- Needed: 40 a year, for use in classrooms.
- Job: the last joint of a robot finger, which touches what the hand holds. It should reach 29 to 36 mm beyond its hinge.
- Datum: the hinge axis; y to the fingertip, z to the palm side.
- It turns 0 to 90° on a tongue 4.8 mm wide, nose radius 3.7, 5.5 deep toward the back, with a 3.1 mm eye for an M3 thread-forming screw.
- Stops on the piece behind: a block ending at y −2 for straight, an end face at y −6 for 90°.
- A torsion spring sits round the screw on the +x side: 8.4 outside, 4.14 long when wound, wire 0.65, legs 8.5.
- The finger's 0.7 mm nylon line arrives on the palm side, about z 4, and ends here in a 3 mm knot, pulled with up to 30 N.
- Load at the end: 3 N, sideways or toward the back.

The line ends here, so the knot decides the front half. It sits in a pocket 10.5 mm wide, open to the palm side and the end, where fingers can tie it. The channel behind is 1.6 mm wide, so a 3 mm knot cannot follow the line in. The pocket's rim is bevelled by 0.5 mm. A second pocket on the back stays empty.

The tip reaches 32.5 mm. It is a round of 20 mm that ends in a sphere with a small flat, and its pad is 16.5 mm wide.

At the hinge a fork straddles the tongue with 0.25 mm a side, and the screw forms its thread in 2.6 mm pilots. The +x cheek holds the spring in an 8.8 mm cup. The fork's closed back meets the block when straight, and the pad, 6 mm above the hinge, meets the end face at 90 degrees.

I print it in PLA on its pad, so that the 30 N run along the layers, and drill the pilots in a jig afterwards.

CAD program (CadQuery, mm):

```python
"""Long tip."""

import math
import cadquery as cq

THICK = 17  # palm and digits alike
AXIS_Z = 11  # every hinge lies so far above the back
FACE = THICK - AXIS_Z  # palm-side flat above the hinge
ROUND_R = 10  # a digit is a round of 20 with a flat pad on its palm side
ROUND_Z = ROUND_R - AXIS_Z
PAD_W, PAD_R = 16.5, 1.2
LONG_TIP = 32.5
DOME = 9.3  # the tip's sphere is cut off here, which leaves a small flat
NAIL_W, NAIL_L = 10.5, 11  # the two pockets of a tip
KNOT_FLOOR, BACK_FLOOR, NAIL_RIM = 1.6, -7.2, 0.5  # their floors, and their bevelled rims
FORK_W, FORK_END, SHOULDER, LIP = 15, 5.3, 5.5, 4.3
CHEEK_TOP, CHEEK_R = 5.3, 5  # high enough to cover the spring
HEEL, HEEL_Z = 2, -5.6  # the fork's closed back ends here, against the stop block
TONGUE_W, TONGUE_R = 4.8, 3.7
TONGUE_BACK, NOSE_ANGLE = 5.5, 45  # the tongue is deeper behind its eye, against side knocks
SIDE_PLAY, END_PLAY = 0.25, 0.3
SLOT_W, SLOT_R = TONGUE_W + 2 * SIDE_PLAY, TONGUE_R + END_PLAY
PILOT_D = 2.6  # the screws form their own thread
MOUTH_D = 3.4  # countersinks of the hinge holes
SPRING_WIRE, SPRING_OD, SPRING_LEG = 0.65, 8.4, 8.5
SPRING_OPEN = 30  # a 210-degree spring: wound up by so much, it has five whole turns, and its legs lie in one line
SPRING_X = TONGUE_W / 2 + 0.05 + SPRING_WIRE / 2  # the inner leg lies beside the tongue
CUP_D, CUP_WALL = SPRING_OD + 0.4, 0.9  # the cup guides the coil
HUB_D, HUB_H = 6, 0.8  # a cone on its floor, inside the coil, takes the screw's thread
PRELOAD = 45
SLIT_ANGLE = PRELOAD - SPRING_OPEN
LEG_SEAT, LEG_SEAT_L = 1.4, SPRING_LEG + 0.3
FLEXOR_D, FLEXOR_Z = 1.6, 4  # square channel under the flat
BELL_R, BELL_Y = 2.5, 7.9  # its roof ends in rounds, so far from the hinge; at full bend the line wraps each by 45 degrees
FLEXOR_FLOOR, FLEXOR_ROOF = FLEXOR_Z - FLEXOR_D / 2, FLEXOR_Z + FLEXOR_D / 2
BACK_HOLE_D, BACK_HOLE_Z = 2, -8.5  # an empty hole along the back, from the stop blocks to the back pocket


def at(frame, x=0, y=0):
    return (frame * cq.Location((x, y, 0))).toTuple()[0][:2]


def side_plane(x):
    """The YZ plane, so far to the side."""
    return cq.Workplane("YZ", origin=(x, 0, 0))


def tongue_rim(play=0):
    """Corners in y and z, from the heel to the nose: round the hinge in front, and from there on a tangent to the deeper back."""
    r, back, half = TONGUE_R + play, TONGUE_BACK + play, math.radians(NOSE_ANGLE) / 2
    nose = r, -r * math.tan(half)
    return (-HEEL, -back), (r - (back + nose[1]) / math.tan(2 * half), -back), nose


def flexor_channel(floor, roof_from, roof_to):
    """The room of the line's channel: from the floor's points up to the flat, less a roof with round ends."""
    top = FLEXOR_ROOF + BELL_R
    roof = (
        side_plane(-FLEXOR_D / 2)
        .center((roof_from + roof_to) / 2, top)
        .slot2D(roof_to - roof_from + 2 * BELL_R, 2 * BELL_R)
        .extrude(FLEXOR_D)
    )
    return (
        side_plane(-FLEXOR_D / 2)
        .polyline([*floor, (floor[-1][0], top), (floor[0][0], top)])
        .close()
        .extrude(FLEXOR_D)
        .cut(roof)
    )


def back_hole(start, end):
    return cq.Workplane("XZ", origin=(0, start, BACK_HOLE_Z)).circle(BACK_HOLE_D / 2).extrude(start - end)


def spring_cup():
    """The room of a spring in the thumb-side cheek. The spring goes into the tongue's slot first, and from there sideways into the cup."""
    depth, floor = FORK_W / 2 - CUP_WALL, -SPRING_OD / 2
    # toward the back, which is printed last, it closes at 45 degrees to a short bridge
    c, h = CUP_D / 2 / math.sqrt(2), CUP_D / 5
    cup = (
        side_plane(-SLOT_W / 2)
        .moveTo(c, -c)
        .threePointArc((0, CUP_D / 2), (-c, -c))
        .lineTo(h - c, -c - h)
        .lineTo(c - h, -c - h)
        .close()
        .extrude(depth + SLOT_W / 2)
    )
    # the outer leg presses on the floor of this slit, whose other side lies level with the layers
    seat = cq.Location((0, 0, 0), (0, 0, 1), SLIT_ANGLE) * cq.Location((0, floor, 0))
    top = at(seat, LEG_SEAT_L, LEG_SEAT)
    slit_x = SLOT_W / 2 - LEG_SEAT
    slit = (
        side_plane(slit_x)
        .polyline([at(seat), at(seat, LEG_SEAT_L), top, (0, top[1])])
        .close()
        .extrude(depth - slit_x)
    )
    hub = cq.Workplane(
        obj=cq.Solid.makeCone(HUB_D / 2, HUB_D / 2 - HUB_H, HUB_H, cq.Vector(depth, 0, 0), cq.Vector(-1, 0, 0))
    )
    # the inner leg sweeps through this relief, whose floor holds it in line until the hinge is joined
    ledge, out = floor - END_PLAY, -FORK_END - 1
    relief = (
        side_plane(0)
        .polyline([(0, ledge), (-LEG_SEAT, 0), (-LEG_SEAT, FACE), (out, FACE), (out, ledge)])
        .close()
        .extrude(SPRING_X + SPRING_WIRE)
    )
    return cup.union(slit).cut(hub).union(relief)


def forked(blank):
    """Cuts the fork, closed on the back, into the wrist end of a segment or tip."""
    out, corner = ROUND_R + 2, (-FORK_END, HEEL_Z + FORK_END - HEEL)
    # cheeks, heel and the chamfered lip
    cheeks = (
        side_plane(-out)
        .moveTo(LIP, CHEEK_TOP)
        .lineTo(CHEEK_R - FORK_END, CHEEK_TOP)
        .tangentArcPoint((-FORK_END, CHEEK_TOP - CHEEK_R), relative=False)
        .lineTo(*corner)
        .lineTo(-HEEL, HEEL_Z)
        .lineTo(-HEEL, -out)
        .lineTo(-out, -out)
        .lineTo(-out, FACE + 1)
        .lineTo(SHOULDER, FACE + 1)
        .lineTo(SHOULDER, FACE)
        .close()
        .extrude(2 * out)
    )
    shoulders = (
        cq.Workplane("XY", origin=(0, SHOULDER - out / 2, 0))
        .rarray(FORK_W + ROUND_R, 1, 2, 1)
        .box(ROUND_R, out, 2 * out)
    )
    # slot for the tongue
    heel, knee, nose = tongue_rim(END_PLAY)
    angle = math.radians(NOSE_ANGLE)
    setback = HEEL * math.tan(angle / 2)
    slot = (
        side_plane(-SLOT_W / 2)
        .moveTo(-HEEL, -out)
        .lineTo(*heel)
        .lineTo(knee[0] - setback, knee[1])
        .tangentArcPoint((knee[0] + setback * math.cos(angle), knee[1] + setback * math.sin(angle)), relative=False)
        .lineTo(SLOT_R * math.sin(angle), -SLOT_R * math.cos(angle))
        .tangentArcPoint((nose[0], 0), relative=False)
        .lineTo(SLOT_R, CHEEK_TOP)
        .lineTo(-out, CHEEK_TOP)
        .lineTo(-out, -out)
        .close()
        .extrude(SLOT_W)
    )
    part = blank.cut(cheeks).cut(shoulders).cut(slot).cut(spring_cup())
    # both cheeks take the thread, so the screw goes in from either side
    for plane, x in (("ZY", -FORK_W / 2), ("YZ", FORK_W / 2)):
        part = (
            part.copyWorkplane(cq.Workplane(plane, origin=(x, 0, 0)))
            .pushPoints([(0, 0)])
            .cskHole(PILOT_D, MOUTH_D, 90, FORK_W / 2)
        )
    return part


def tip(length):
    start, centre, pocket = -FORK_END - 1, length - DOME, length - NAIL_L
    end_r = math.sqrt(ROUND_R**2 - DOME**2)
    # the pad, round at the tip
    pad = (
        cq.Workplane("XY")
        .moveTo(-PAD_W / 2, start)
        .lineTo(PAD_W / 2, start)
        .lineTo(PAD_W / 2, centre)
        .threePointArc((0, centre + PAD_W / 2), (-PAD_W / 2, centre))
        .close()
        .extrude(FACE)
        .faces(">Z")
        .edges("not <Y")
        .fillet(PAD_R)
    )
    # the round and its dome
    dome = (
        cq.Workplane("YZ")
        .moveTo(start, ROUND_Z)
        .lineTo(start, -AXIS_Z)
        .lineTo(centre, -AXIS_Z)
        .tangentArcPoint((length, ROUND_Z - end_r), relative=False)
        .lineTo(length, ROUND_Z)
        .close()
        .revolve(360, (0, ROUND_Z), (1, ROUND_Z))
    )
    above = cq.Workplane("XY", origin=(0, 0, FACE - PAD_R / 2)).box(
        3 * ROUND_R, 3 * length, ROUND_R, centered=(True, True, False)
    )
    part = forked(pad.union(dome.cut(above)))
    # the knot's pocket, and the back pocket
    for z in (KNOT_FLOOR + ROUND_R / 2, BACK_FLOOR - ROUND_R / 2):
        part = part.cut(
            cq.Workplane("XY", origin=(0, pocket + (NAIL_L + 1) / 2, z)).box(NAIL_W, NAIL_L + 1, ROUND_R)
        )

    def on_rim(edge):
        c = edge.Center()
        return (
            c.y > pocket - 0.01
            and abs(c.x) < NAIL_W / 2 + 0.01
            and not BACK_FLOOR - 0.01 < c.z < KNOT_FLOOR + 0.01
        )

    return (
        part.edges("not |Z")
        .filter(on_rim)
        .chamfer(NAIL_RIM)
        .cut(flexor_channel([(0, FLEXOR_FLOOR), (pocket + 1, FLEXOR_FLOOR)], BELL_Y, length))
        .cut(back_hole(-HEEL, pocket))
    )


result = tip(LONG_TIP)
```
